In a battery vehicle's 96 V switchgear, fuses and contactors stand in a row, and this conductor joins the facing poles of two neighbours: M8 screws 110 mm apart on level pads 30 mm wide. It carries 457 A continuously and 1,060 A for 10 s. Cables up to 26 mm thick land on the same pads 29 mm to either side of each screw, and the units' bodies rise 19 mm beyond the screws. An insulating cap 25 mm across is pushed over each screw head; fitters work close by with tools, and 40 links are wanted a year.

Because the pads are level, a straight flat bar does it, with no bend. Copper of 30 × 8 mm has 240 mm², so it runs at 1.9 A/mm², and at 2.7 beside the screw holes. Over 110 mm its resistance is about 8 µΩ, and it gives off under 2 W at 457 A.

The neighbours limit the outline. Half the width is 15 mm, and the thickest cable begins 16 mm from the screw's line. The bar ends 13 mm beyond the middle of each hole, 6 short of the units' bodies. So the section grows in thickness rather than in width.

At 40 a year it is laser-cut, with 9 mm holes and corners of 4 mm radius. The bar is insulated with powder against a slipped spanner, and masked only to leave bare contact faces: underneath, the last 30 mm at each end, of which 28 lie on the pads, so that the 0.5 mm of play in the holes brings no powder between; on top, a circle of 20 mm round each hole, which the screw's cap covers.

The part in CadQuery (millimetres):

```python
"""Bus link."""

import cadquery as cq

GEAR_PITCH = 170
POLE_DX = 30
CLEAR = {3: 3.4, 4: 4.5, 5: 5.5, 6: 6.6, 8: 9, 10: 11, 12: 13.5, 16: 17.5, 20: 22}

LINK_T, LINK_W, LINK_SPAN = 8, 30, GEAR_PITCH - 2 * POLE_DX

result = (
    cq.Workplane("XY")
    .box(LINK_SPAN + 26, LINK_W, LINK_T, centered=(True, True, False))
    .edges("|Z")
    .fillet(4)
    .faces(">Z")
    .workplane(origin=(0, 0, LINK_T))
    .pushPoints([(-LINK_SPAN / 2, 0), (LINK_SPAN / 2, 0)])
    .hole(CLEAR[8])
)
```
